- Closes the front hatch of a small unmanned boat and carries camera dome, antenna and beacon.
- Datum: front screw on the centreline, x aft; the screws' seats are z = 0.
- M4 threads at (0, 0), (40.5, ±104.6), (165.5, ±125.6), (285.5, ±145.8), (445.5, ±164.7), (550.5, ±171.6), (588, ±60). Heat and moulding scatter shift them up to 1.5 mm.
- The hatch rim's top is at z = -1. A sponge ring 10 wide, 6 thick, must be squeezed to 4 on it; its outer edge runs 14.5 inside the screw line. The rim's outer wall is 12 outside that line.
- Dome: x 111.5, flange 157, opening 100, six M3 on 138, the first 30° off the x axis.
- Antenna: x 242.5, 90 across, M16 stud.
- Beacon: x 457.5, 152 across, three M4 on 110, the first aft; 4 mm lead in the middle.
- A rubber U trim, 1.2 thick, goes over the lid's lower edge.
- Sun, spray, 3 kPa from inside at the leak test.
- 120 a year.

The lid has to seal a long ring on a rim that moves with heat, and stay flat under its deck gear.

I vacuum-form it from 4 mm ASA, which stands sunlight. A one-sided mould suits 120 a year, and the skirt gets 3° of draft to release from it.

The margin bears on the screws' seats. Inside it the panel rises 3 mm, which puts its underside 4 mm above the rim: exactly the squeezed height of the sponge. The step also stiffens the sheet and gives dome, antenna and beacon one flat face.

The screw holes are 7.5 mm for M4, which lets the lid float 1.75 mm each way. It needs wide screw heads, 12 mm across, and room for them: the step's foot is 8 mm inside the screw line, which gives the heads 2 mm. At 6.5 mm a head would have only 0.5 mm before it climbs the step, and the threads shift up to 1.5 mm. The step's bend squeezes the sponge's outer edge about 0.3 mm more than the rest, which soft sponge takes.

At the leak test 3 kPa on about 0.13 m² lifts with 390 N, or 30 N for each of 13 screws.

The skirt drops 13 mm below the margin's top and passes the rim's wall with about 4 mm to spare, of which the edge trim takes 1.5. All openings are cut after forming.

CAD program (build123d, mm):

```python
"""Fore lid. x is counted from the boat's bow and z from its keel: the front screw is at x = 234.5, and the screws' seats are at z = 332."""

import math
from build123d import *

FORE_PLAN = [(213, 116, 28), (600, 181, 1500), (844, 197, 50)]
LID_Z, MARGIN_Z, SKIRT_Z, LID_T, LID_DRAFT = 339, 336, 323, 4, 3
TRIM_T = 1.2
SCREW_INSET = 21.5
PANEL_INSET = 29.5  # the step's foot, 2 mm clear of the 12 mm screw heads, so that the lid can float
LID_HOLE = 7.5
FORE_SCREW_X, FORE_END_Y = (275, 400, 520, 680, 785), 60
DOME_X = 346
DOME_HOLE = 100
DOME_PCD = 138
PUCK_X = (477, 1112)
BEACON_X = 692
BEACON_PCD = 110


def tan(degrees):
    return math.tan(math.radians(degrees))


def cos(degrees):
    return math.cos(math.radians(degrees))


def polar(r, degrees):
    return r * cos(degrees), r * cos(degrees - 90)


def mitre(line, t, closed=False):
    """The polyline moved t to its right."""
    points = [line[-1], *line, line[0]] if closed else [line[0], *line, line[-1]]
    moved = []
    for near in zip(points, points[1:], points[2:]):
        ways = [(Vector(b[:2]) - Vector(a[:2])).normalized() for a, b in zip(near, near[1:]) if a != b]
        first, last = Vector(ways[0].Y, -ways[0].X), Vector(ways[-1].Y, -ways[-1].X)
        shift = (first + last) * (t / (1 + first.dot(last)))
        moved.append((near[1][0] + shift.X, near[1][1] + shift.Y))
    return moved


def shape(corners, plane=Plane.XY):
    """A sketch of corners (u, v) or (u, v, radius)."""
    turn = sum(a[0] * b[1] - a[1] * b[0] for a, b in zip(corners, [*corners[1:], corners[0]]))
    with BuildSketch(plane) as sketch:
        Polygon(*[c[:2] for c in (corners if turn > 0 else corners[::-1])], align=None)
        for u, v, r in (c for c in corners if len(c) > 2 and c[2]):
            fillet(sketch.vertices().sort_by_distance((u, v, 0))[0], r)
    return sketch.sketch


def ring(half, inset=0, aft=0):
    """The whole outline of a plan, moved inward by inset; no corner gets sharper than R4."""
    corners = half + [(x, -y, r) for x, y, r in half[::-1] if y]
    return [(x + aft, y, max(c[2] - inset, 4)) for (x, y), c in zip(mitre(corners, inset, True), corners)]


def plan(half, inset, z, aft=0):
    return shape(ring(half, inset, aft), Plane.XY.offset(z))


def disc(d, z0, z1, mode=Mode.ADD):
    with Locations((0, 0, (z0 + z1) / 2)):
        Cylinder(d / 2, abs(z1 - z0), mode=mode)


def holes(places, d, z0, z1):
    with Locations(*places):
        disc(d, z0, z1, Mode.SUBTRACT)


def circle(pcd, angles):
    return [polar(pcd / 2, a) for a in angles]


SIDES = (-1, 1)  # port, starboard


def beside(half, x, inset):
    """The half-width of a plan at x, moved inward."""
    line = mitre(half, inset)
    (x0, y0), (x1, y1) = next(part for part in zip(line, line[1:]) if x <= part[1][0])
    return round(y0 + (y1 - y0) * (x - x0) / (x1 - x0), 1)


FORE_SCREWS = [(FORE_PLAN[0][0] + SCREW_INSET, 0), *[(x, s * beside(FORE_PLAN, x, SCREW_INSET)) for x in FORE_SCREW_X for s in SIDES],
               *[(FORE_PLAN[-1][0] - SCREW_INSET, s * FORE_END_Y) for s in SIDES]]
DOME_SCREWS = circle(DOME_PCD, range(30, 360, 60))
BEACON_SCREWS = circle(BEACON_PCD, (0, 120, 240))
FORE_LID_HOLES = [*[(DOME_X + x, y, 3.4) for x, y in DOME_SCREWS], (PUCK_X[0], 0, 16.5), (BEACON_X, 0, 8), *[(BEACON_X + x, y, 4.5) for x, y in BEACON_SCREWS]]
FORE_LID_WINDOW = (DOME_X, 0, DOME_HOLE)


def lid_body(half, t, foot):
    """A lid as a solid, t under its outside and down to the height foot."""
    with BuildPart() as body:
        loft([plan(half, TRIM_T + t + (z - SKIRT_Z) * tan(LID_DRAFT), z) for z in (foot, MARGIN_Z - t)], ruled=True)
        fillet(body.edges().group_by(Axis.Z)[-1], 6.5 - t)
        step = PANEL_INSET + t * tan(15)
        loft([plan(half, step, MARGIN_Z - t), plan(half, step + (LID_Z - MARGIN_Z) / tan(30), LID_Z - t)], ruled=True)
        fillet(body.edges().group_by(Axis.Z)[-1], 14 - t)
    return body.part


half = FORE_PLAN
screws = FORE_SCREWS
openings = [FORE_LID_WINDOW, *FORE_LID_HOLES]

with BuildPart() as part:
    add(lid_body(half, 0, SKIRT_Z))
    add(lid_body(half, LID_T, SKIRT_Z - 1), mode=Mode.SUBTRACT)
    holes(screws, LID_HOLE, MARGIN_Z - LID_T - 1, MARGIN_Z + 1)
    for x, y, d in openings:
        holes([(x, y)], d, LID_Z - LID_T - 1, LID_Z + 1)

result = part.part
```
